Last gear of a small robot's drive. It passes its torque to a brass hub that is already clamped to the shaft. Datum: the hub's outer face, outboard positive.

- Hub: hexagon, 10 mm across flats, from -4.5 to 0, bevelled at its outer end. The gear goes on from outboard after the clamping.
- Shaft through the middle: 3.46 mm over corners.
- Outboard: a bearing flange of 5.6 mm diameter at +1.2, the housing wall at +1.45. The flange may serve as a stop.
- Mate: 12-tooth pinion, module 0.5, 20°, profile shift +0.3, root diameter 4.9 mm, tip diameter 7.3 mm, 13.5 mm away, with teeth from -5.4 to +0.1. The ratio is 3.5:1.
- Another gear's face, overlapping this one, is at -5.4.
- Housing bosses: the one round the pinion's shaft, 6 mm in diameter, has its face at +0.2. Others stand 11.3 mm from this gear's axis.
- 0.092 N m in work, 0.45 N m in a jam; 60 rpm.
- 4,000 a year.

A jam puts 450 / 10.5 = 43 N on the teeth, so I use nearly all the width there is: 42 teeth, 5 mm wide, from -5.0 to 0. That leaves 0.4 mm to the next gear and 0.2 mm to the boss round the pinion's shaft. I estimate 52 MPa in the teeth, of the 65 that acetal bears. With everything on the tip of one tooth it would be about 75 MPa, so a jam is to be tested.

The socket opens inward and is 9.9 mm across flats, 0.1 mm tight on the hub. Its floor is 1.1 mm thick and runs 0.1 mm from the bearing flange, which traps the gear without a fastener.

Moulded solid, a gear this wide would sink. A ring groove in each side leaves a 1.4 mm web between the socket's wall and the teeth. The three gates sit in wells 0.4 mm deep, because the housing wall is only 0.35 mm from that face.

The part in CadQuery (millimetres):

```python
"""Final gear. z = 0 is its outboard face, 1.1 outboard of the brief's datum, and z runs inboard."""

import math
import cadquery as cq

DRAFT = 1
LEAD_IN = 0.3  # chamfer of the bore and the socket
MODULE, PRESSURE_ANGLE, SHIFT, THINNING = 0.5, 20, -0.3, 0.05
LARGE_TEETH = 42
ROOT_R, TIP_R, FLARE = 9.7, 11, 0.25
GEAR_BORE = 3.65
FINAL_W, FINAL_L = 5, 6.1
FINAL_FLOOR, FINAL_SOCKET_AF = 1.1, 9.9  # keyed by the hub's hexagon, trapped by the bearing flange
FINAL_GROOVE_R, FINAL_WEB = (6.9, 8.2), 1.4
GATES = 3
FINAL_GATE_R = 6.2
GATE_WELL_D, GATE_WELL_DEEP = 2.4, 0.4  # sinks their scars in the final gear, which runs close to the wall


def polar(radius, angle):
    return (radius * math.cos(angle), radius * math.sin(angle))


def hexagon(across_flats):
    """Its corners, the first on +x."""
    corner_r = across_flats / 2 / math.cos(math.pi / 6)
    return [polar(corner_r, k * math.pi / 3) for k in range(6)]


def gear_blank(teeth, width, z=0, turn=0.0):
    """Involute teeth; the first lies on +x, turned by that part of a pitch."""
    angle, pitch_r = math.radians(PRESSURE_ANGLE), MODULE * teeth / 2
    base_r, foot_r = pitch_r * math.cos(angle), ROOT_R - 0.2
    thickness = MODULE * (math.pi / 2 + 2 * SHIFT * math.tan(angle)) - THINNING

    def half(radius):
        roll = math.acos(min(base_r / radius, 1))
        return thickness / (2 * pitch_r) + (math.tan(angle) - angle) - (math.tan(roll) - roll)

    mid_r = base_r + 0.4 * (TIP_R - base_r)
    foot = half(base_r) + FLARE / foot_r
    tooth = (
        cq.Workplane("XY")
        .moveTo(*polar(base_r, -half(base_r)))
        .threePointArc(polar(mid_r, -half(mid_r)), polar(TIP_R, -half(TIP_R)))
        .threePointArc(polar(TIP_R, 0), polar(TIP_R, half(TIP_R)))
        .threePointArc(polar(mid_r, half(mid_r)), polar(base_r, half(base_r)))
        .lineTo(*polar(foot_r, foot))
        .lineTo(*polar(foot_r, -foot))
        .close()
        .extrude(width)
        .val()
    )
    ring = (
        cq.Workplane("XY")
        .polarArray(0, turn * 360 / teeth, 360, teeth)
        .eachpoint(lambda loc: tooth.moved(loc))
    )
    return cq.Workplane("XY").circle(ROOT_R).extrude(width).union(ring).translate((0, 0, z))


(inner, outer), teeth_at, deep = FINAL_GROOVE_R, FINAL_L - FINAL_W, (FINAL_W - FINAL_WEB) / 2
gear = gear_blank(LARGE_TEETH, FINAL_W, teeth_at, turn=0.5)

for face, floor in ((teeth_at, teeth_at + deep), (FINAL_L, FINAL_L - deep)):
    groove = (
        cq.Workplane("XZ")
        .polyline([(inner, face), (outer, face), (outer - 0.1, floor), (inner + 0.1, floor)])
        .close()
        .revolve(360, (0, 0), (0, 1))
    )
    gear = gear.cut(groove)

gear = gear.union(cq.Workplane(obj=cq.Solid.makeCone(inner - 0.1, inner, teeth_at)))

# in the final gear the gates lie behind the flats of the socket
wells = (
    cq.Workplane("XY")
    .polarArray(FINAL_GATE_R, 90, 360, GATES)
    .circle(GATE_WELL_D / 2)
    .extrude(GATE_WELL_DEEP, taper=DRAFT)
)
socket = (
    cq.Workplane("XY", origin=(0, 0, FINAL_FLOOR))
    .polyline(hexagon(FINAL_SOCKET_AF))
    .close()
    .extrude(FINAL_L)
)
socket_mouth = (
    cq.Workplane("XY", origin=(0, 0, FINAL_L - LEAD_IN))
    .polyline(hexagon(FINAL_SOCKET_AF))
    .close()
    .workplane(offset=LEAD_IN)
    .polyline(hexagon(FINAL_SOCKET_AF + 2 * LEAD_IN))
    .close()
    .loft(ruled=True)
)
gear = gear.cut(wells).cut(socket).cut(socket_mouth)

result = gear.copyWorkplane(cq.Workplane("XY", origin=(0, 0, FINAL_FLOOR))).cskHole(
    GEAR_BORE, GEAR_BORE + 2 * LEAD_IN, 90
)
```
